A plate shaker moves its platform on a 1.5 mm circle by three upright crankshafts that turn in step. Please design the crankshaft; we need 1,800 a year.

Heights are from the top of the upper main bearing, on the shaft's axis.

- Below: two 6001 bearings, 12 x 28 x 8 mm, inner ring 17.1 mm across. The cabinet's floor is at -20.
- From 4 to 12: a counterweight with a 16 mm bore.
- From 12 to 26, on one shaft only: a belt pulley, same bore.
- Both have an M4 set screw, at heights 8 and 22.5, on the side of the throw. The weight must stay opposite the throw.
- From 29.5 to 36.5: a 608 bearing, 8 x 22 x 7 mm, inner ring 12.5 mm across, in the driven plate. Its axis is 0.75 mm off the shaft's.

The three throws must agree within 0.01 mm, or the drive binds. A careless 100 N pull forwards on the platform puts 33 N sideways on the 608 bearing and up to 130 N along the shaft. Running speed is 1,250 rpm for 10,000 hours.

The throw matters most here, so the post is turned from the same C45 bar as the shaft, in soft jaws bored 0.75 mm off centre. Every shaft then gets its throw from the same jaws.

From below, a 12 mm journal fills both main bearings. A groove under them takes a circlip, which holds the shaft against lift, and the end stays 1.2 mm off the floor. A 17 mm shoulder, 4 mm high, rests on the inner ring alone and carries the counterweight.

The 15.98 mm collar above it has one flat, 7 mm from the axis on the side of the throw. Set screws on this flat fix the weight's angle as well as its grip.

The 8 mm post starts with an 11 mm step that touches only the inner ring. It is 6.8 mm long in a 7 mm bearing, so a washer and an M4 screw in its end clamp the ring, not the post.

Strength is ample: 33 N x 37 mm on the 12 mm journal gives 1,220 / 170 = 7 MPa.

The part in build123d (millimetres):

```python
"""Eccentric."""

from functools import cache
from build123d import *

ON, UNDER = (Align.CENTER, Align.CENTER, Align.MIN), (Align.CENTER, Align.CENTER, Align.MAX)
CUT = Mode.SUBTRACT
THROW = 0.75
MAIN_BEARING, POST_BEARING = (12, 28, 8, 17.1), (8, 22, 7, 12.5)  # 6001 and 608: bore, outside, width, inner ring
JOURNAL, TAIL, GROOVE_D, GROOVE_W = 2 * MAIN_BEARING[2], 2.8, 11.5, 1.1  # DIN 471 groove
COLLAR_D, COLLAR_H, FLAT, STEP_D, POST_H, POST_TAP = 16, 28.5, 7, 11, 6.8, 8
SEAT_D, SEAT_H = 17, 4  # the counterweight stands on this shoulder, and the pulley on the counterweight


def slab(xs, ys, zs):
    """A box between two values of x, of y and of z."""
    spans = (xs, ys, zs)
    return Solid.make_box(*(abs(b - a) for a, b in spans), Plane(tuple(min(s) for s in spans)))


@cache
def make_eccentric():
    with BuildPart() as shaft:
        Cylinder(MAIN_BEARING[0] / 2, JOURNAL + TAIL, align=UNDER)
        with Locations((0, 0, -JOURNAL)):
            Cylinder(MAIN_BEARING[0], GROOVE_W, align=UNDER, mode=CUT)
            Cylinder(GROOVE_D / 2, GROOVE_W, align=UNDER)
        Cylinder(COLLAR_D / 2 - 0.01, COLLAR_H, align=ON)
        Cylinder(SEAT_D / 2, SEAT_H, align=ON)
        add(slab((-COLLAR_D, COLLAR_D), (FLAT, COLLAR_D), (SEAT_H, COLLAR_H)), mode=CUT)  # for the set screws
        with Locations((0, THROW, COLLAR_H)):
            Cylinder(STEP_D / 2, 1, align=ON)
            Cylinder(POST_BEARING[0] / 2, 1 + POST_H, align=ON)
        chamfer(shaft.edges().group_by(Axis.Z)[0] + shaft.edges().group_by(Axis.Z)[-1], 0.4)
        with Locations((0, THROW, COLLAR_H + 1 + POST_H)):
            Hole(4 / 2, POST_TAP)
    return shaft.part


result = make_eccentric()
```
